- Turns a six-port injection valve by 60°, driven by a motor's crank.
- Datum: valve axis, mm.
- Valve shaft: 9.97 across, with two flats 8 apart, 3.6 long, up to a shoulder. A washer and an M4 screw in the shaft's end hold what sits there, and must clamp it.
- Crank: its axis lies 26 from the valve's and parallel to it. Its pin turns at radius 16 and carries a roller 8 across.
- In mid-swing the roller is farthest out, 42 from the valve axis. At both ends, 30° either way, it is 31.9 away.
- Torque at the valve: 0.8 N m needed, 1.4 at most.
- Play shifts the ports, so it should be small.
- Solvent drips possible; several hundred thousand swings.
- Quantity: 3,000 a year.

The roller moves in and out by 10 mm during a swing, so the lever needs a slot along its length. A flat plate with two openings does the whole job, laser cut from 4 mm stainless steel 304 and tumbled to take off the burrs.

The slot is 8.2 mm wide. It lets the roller run from 30.5 to 42.5 mm, which leaves 1.4 mm at the inner end and 0.5 mm at the outer one. The 0.1 mm a side is worth about 0.2° at the valve. The largest torque presses on the roller with 1.4 N m / 31.9 mm = 44 N.

The hub's opening follows the shaft's flats with 0.05 mm a side. At 4 mm the plate is 0.4 mm thicker than the flats are long, so the screw pulls it hard against the shoulder and takes out that play. The outline is a taut line round a hub of 9.5 mm radius and an end of 8 mm, which leaves 3.9 mm beyond the slot.

CAD program (build123d, mm):

```python
"""Valve lever."""

import math
from build123d import *

CRANK_R = 16
CRANK_OFFSET = 26
LEVER_T = 4
SLIDER_D = 8
RIGHT = (1, 0, 0)
REAR = (0, 1, 0)
UP = (0, 0, 1)


def rect(u0, u1, v0, v1, radius=0):
    with BuildSketch() as sketch:
        with Locations(((u0 + u1) / 2, (v0 + v1) / 2)):
            RectangleRounded(abs(u1 - u0), abs(v1 - v0), radius) if radius else Rectangle(abs(u1 - u0), abs(v1 - v0))
    return sketch.sketch


def discs(points, d):
    with BuildSketch() as sketch:
        with Locations(*points):
            Circle(d / 2)
    return sketch.sketch


def disc(d, at=(0, 0)):
    return discs([at], d)


def slots(points, length, width, angle=0):
    with BuildSketch() as sketch:
        with Locations(*points):
            SlotOverall(length, width, rotation=angle)
    return sketch.sketch


def hull(*circles):
    """The taut line round circles (u, v, radius), given anticlockwise."""
    ways = [math.atan2(b[1] - a[1], b[0] - a[0]) - math.acos((a[2] - b[2]) / math.dist(a[:2], b[:2])) for a, b in zip(circles, circles[1:] + circles[:1])]
    on = lambda c, t: (c[0] + c[2] * math.cos(t), c[1] + c[2] * math.sin(t))
    with BuildSketch() as sketch:
        with BuildLine():
            for k, c in enumerate(circles):
                ThreePointArc(on(c, ways[k - 1]), on(c, ways[k - 1] + (ways[k] - ways[k - 1]) % math.tau / 2), on(c, ways[k]))
                Line(on(c, ways[k]), on(circles[(k + 1) % len(circles)], ways[k]))
        make_face()
    return sketch.sketch


def prism(sketch, start, end, axis="z", draft=0, edge=0):
    """Extrudes a sketch from start to end along x (sketch in y, z), y (x, z) or z (x, y); draft narrows it toward the end, whose edge may be rounded."""
    plane = {"x": Plane.YZ.offset(start), "y": Plane.XZ.offset(-start), "z": Plane.XY.offset(start)}[axis]
    way = Vector({"x": RIGHT, "y": REAR, "z": UP}[axis]) * math.copysign(1, end - start)
    solids = []
    for face in sketch.faces():
        solid = Solid.extrude(plane * face, way * abs(end - start))
        if draft:
            solid = solid.draft([f for f in solid.faces() if abs(f.normal_at().dot(way)) < 0.5], Plane(plane.origin, z_dir=way), draft)
        if edge:
            solid = solid.fillet(edge, solid.faces().sort_by(Axis((0, 0, 0), way))[-1].edges())
        solids.append(solid)
    return solids


def pad(*sizes, **options):
    add(prism(*sizes, **options))


def cut(*sizes, **options):
    add(prism(*sizes, **options), mode=Mode.SUBTRACT)


SHAFT_FLATS = 8

far = CRANK_OFFSET + CRANK_R + 0.5
with BuildPart() as lever:
    pad(hull((0, 0, 9.5), (0, -far, 8)), 0, LEVER_T)
    cut(disc(10.15) & rect(-SHAFT_FLATS / 2 - 0.05, SHAFT_FLATS / 2 + 0.05, -8, 8), 0, LEVER_T)
    cut(slots([(0, 6 - far)], 12 + SLIDER_D + 0.2, SLIDER_D + 0.2, 90), 0, LEVER_T)

result = lever.part
```
